Behind each rear wheel of a robotic walker a housing encloses the drive motor, and technicians want to see the motor through it. Design the walls of its first 40 mm, counted from the drive plate. 

Datum: the wheel's axle; u rearward and v up, along the housing.

- The next section and the cover are rectangles of 166 × 88 mm with 6 mm corners, centred on u −13, v −6.
- Four M4 screws run through everything at u −88 and 62, v −42 and 30.
- The motor is 42 mm across, centred on u −63.7, v −15.9.
- A square axle block reaches 28.3 mm from the axle.
- The frame's arch tube enters through the top. It is 35 mm high, on a 525 mm radius about u −380.7, v −361.5, and ends 33.5 mm behind the plate. It needs 1 mm of air.

The walls carry only the screws' clamping and knocks. We build 24 housings a year.

Clear walls 40 mm deep could be milled from an acrylic block, but about three quarters of it would become chips. I split them into four equal layers, laser-cut from 12 mm cast acrylic sheet and cemented together. Sheet thickness varies, so each layer is faced to 10 mm and the stack comes out at 40 mm. Cement would craze the stressed laser-cut edges and cloud the view, so the faced layers are annealed at 80 °C before they are cemented.

The outline follows the cover. Walls 7 mm thick leave 4 mm or more round the motor and 2.7 mm above the axle block. At each screw a round boss of 7.5 mm radius thickens the corner, with a 4.5 mm hole drilled through it. The clamping force then runs straight down through solid material.

The top wall is cut away along two arcs, 1 mm outside the arch tube on either side. The opening is about 56 mm long. It leaves the ring open at the top, but cement and four screws tie each layer to its neighbours.

CAD program (CadQuery, mm):

```python
"""Notched frame."""

from math import cos, radians, sin, sqrt
import cadquery as cq

TYRE_D = 310
WHEEL_Z = TYRE_D / 2
REAR_X = 20
ARCH_R = 525
ARCH_Z = -150
ARCH_H = 35
ARCH_X = REAR_X - sqrt(ARCH_R**2 - (WHEEL_Z - ARCH_Z) ** 2)
DRIVE_TILT = 8
DRIVE_U = -13
DRIVE_V = -6
DRIVE_L = 166
DRIVE_H = 88
FRAME_T = 10
FRAME_WALL = 7
DRIVE_TIES = [(DRIVE_U + i * (DRIVE_L / 2 - 8), DRIVE_V + j * (DRIVE_H / 2 - 8)) for i in (-1, 1) for j in (-1, 1)]
NOTCH_GAP = 1
CLEAR = {3: 3.4, 4: 4.5, 5: 5.5, 6: 6.6, 8: 8.5}


def swung(point, angle):
    x, y = point
    a = radians(angle)
    return (x * cos(a) - y * sin(a), x * sin(a) + y * cos(a))


PLATE_ARC = swung((ARCH_X - REAR_X, ARCH_Z - WHEEL_Z), DRIVE_TILT)  # the centre of the arch's arc


def arch_way(inset=0):
    """Where the arch crosses the housing's top wall; inset would narrow the opening on the arch's hollow side, and is 0 here."""
    wall = (
        cq.Workplane("XY")
        .center(DRIVE_U, DRIVE_V + (DRIVE_H - FRAME_WALL) / 2)
        .rect(DRIVE_L, FRAME_WALL)
        .extrude(FRAME_T)
    )
    return (
        cq.Workplane("XY")
        .center(*PLATE_ARC)
        .circle(ARCH_R + ARCH_H / 2 + NOTCH_GAP)
        .circle(ARCH_R - ARCH_H / 2 - NOTCH_GAP + inset)
        .extrude(FRAME_T)
        .intersect(wall)
    )


notched = True

opening = (
    cq.Workplane("XY")
    .center(DRIVE_U, DRIVE_V)
    .rect(DRIVE_L - 2 * FRAME_WALL, DRIVE_H - 2 * FRAME_WALL)
    .extrude(FRAME_T)
    .edges("|Z")
    .fillet(3)
)
ties = cq.Workplane("XY").pushPoints(DRIVE_TIES).circle(7.5).extrude(FRAME_T)
tie_holes = cq.Workplane("XY").pushPoints(DRIVE_TIES).circle(CLEAR[4] / 2).extrude(FRAME_T)

frame = (
    cq.Workplane("XY")
    .center(DRIVE_U, DRIVE_V)
    .rect(DRIVE_L, DRIVE_H)
    .extrude(FRAME_T)
    .edges("|Z")
    .fillet(6)
    .cut(opening)
    .union(ties)
    .cut(tie_holes)
)
if notched:
    frame = frame.cut(arch_way())

result = frame
```
